Under a grille in a drone's bonnet, this tray catches rain and washing water and lets air through to a fan with an 88.2 mm opening in the bridge below. From the middle of the bridge's top, the grille's skirt comes down to 30 mm, where it measures 179.6 × 123.6 mm outside and widens upward by 3° a side; a filter 102 mm across and 8 mm thick lies on the bridge and must be held by its rim, and the bonnet's underside is 41 mm up at its lowest. Four 8 mm spacers stand on the bridge at 140 × 96 mm, an intake hood with a foot ring 88 to 98 mm across and a collar 12 mm high round the outlet stands in the tray, and two 5.6 mm spouts at x ±40, 54 mm ahead, drip into a gutter; 150 a year, no load but water.

A shallow open box with tapered walls is a natural vacuum forming. It is drawn from 2 mm ASA, which thins to about 1.4 mm.

The walls lean 3°, like the grille's skirt, so the tray leaves its mould and the skirt fits inside with 0.1 mm for adhesive. They rise to 35 mm, which overlaps the skirt by 5 mm and stays under the bonnet.

The floor's underside lies 6 mm above the bridge and so squeezes the filter's rim by 2 mm. The filter can be reached once the bonnet is off.

The outlet is routed to 88.2 mm, the same as the fan's opening. The spacers pass through 8.2 mm holes and the spouts through 5.8 mm ones, close to the front wall. The hood's foot, the spacers and the spouts are each bonded in with an unbroken ring of adhesive; without it, water would creep under the collar into the fan and through the 0.1 mm gaps onto the bridge. The floor's inner edge has a 2.5 mm radius, which the sheet can follow without thinning to a crease.

The model, in CadQuery:

```python
"""Front tray."""

import math
import cadquery as cq

POCKET_R = 5.5
VENT_OPENING_W = 186
VENT_MARGIN = 7
VENT_Y = (-264, 0)  # middles of the fan bridges
VENT_ARCH = [[(-336, 167.5), (-285, 182), (-245, 187), (-192, 184)], [(-102, 183.5), (-60, 194), (-20, 198), (70, 191)]]
VENT_POSTS = (140, 96)
VENT_SPACER = (8, 30)
VENT_SKIRT_TOP = 70
DRIP_Z = 6
DRIP_TOP = 35
DRIP_WALL = 1.4
DRIP_FLOOR = DRIP_Z + DRIP_WALL
DRIP_DRAFT = 3
DRIP_R = 2.5
DRIP_PLAY = 1
SPOUT_X = 40
SPOUT_BACK = 11
SPOUT_D = 5.6
FAN_BORE = 88.2

SPOUT_Y = [arch[0][0] + VENT_MARGIN + SPOUT_BACK for arch in VENT_ARCH]


def vent_opening(k):
    """The opening under the front (0) or the rear (1) vent: its first and last y."""
    return VENT_ARCH[k][0][0] + VENT_MARGIN, VENT_ARCH[k][-1][0] - VENT_MARGIN


def tray_room(k, out, low, high):
    """The inside of a vent's tray, so much wider, between two heights above its fan bridge."""
    first, last = (y - VENT_Y[k] for y in vent_opening(k))
    sections = []
    for z in (low, high):
        inset = DRIP_PLAY + (VENT_SKIRT_TOP - z) * math.tan(math.radians(DRIP_DRAFT)) - out
        section = (
            cq.Sketch()
            .rect(VENT_OPENING_W - 2 * inset, last - first - 2 * inset)
            .vertices()
            .fillet(2 * POCKET_R - inset)
        )
        sections.append(section.moved(cq.Location(cq.Vector(0, (first + last) / 2, z))))
    return cq.Workplane("XY").placeSketch(*sections).loft(ruled=True)


def tray_body(k, out=0, top=DRIP_TOP):
    """The tray as a solid with a rounded floor, so far outside its inner face."""
    return tray_room(k, out, DRIP_FLOOR - out, top).faces("<Z").edges().fillet(DRIP_R + out)


def spouts(k):
    return [(side * SPOUT_X, SPOUT_Y[k] - VENT_Y[k]) for side in (1, -1)]


k = 0

floor = cq.Workplane("XY", origin=(0, 0, DRIP_FLOOR))

result = (
    tray_body(k, DRIP_WALL)
    .cut(tray_body(k))
    .copyWorkplane(floor)
    .pushPoints([(0, 0)])
    .hole(FAN_BORE, DRIP_WALL)
    .copyWorkplane(floor)
    .rarray(*VENT_POSTS, 2, 2)
    .hole(VENT_SPACER[0] + 0.2, DRIP_WALL)
    .copyWorkplane(floor)
    .pushPoints(spouts(k))
    .hole(SPOUT_D + 0.2, DRIP_WALL)
)
```
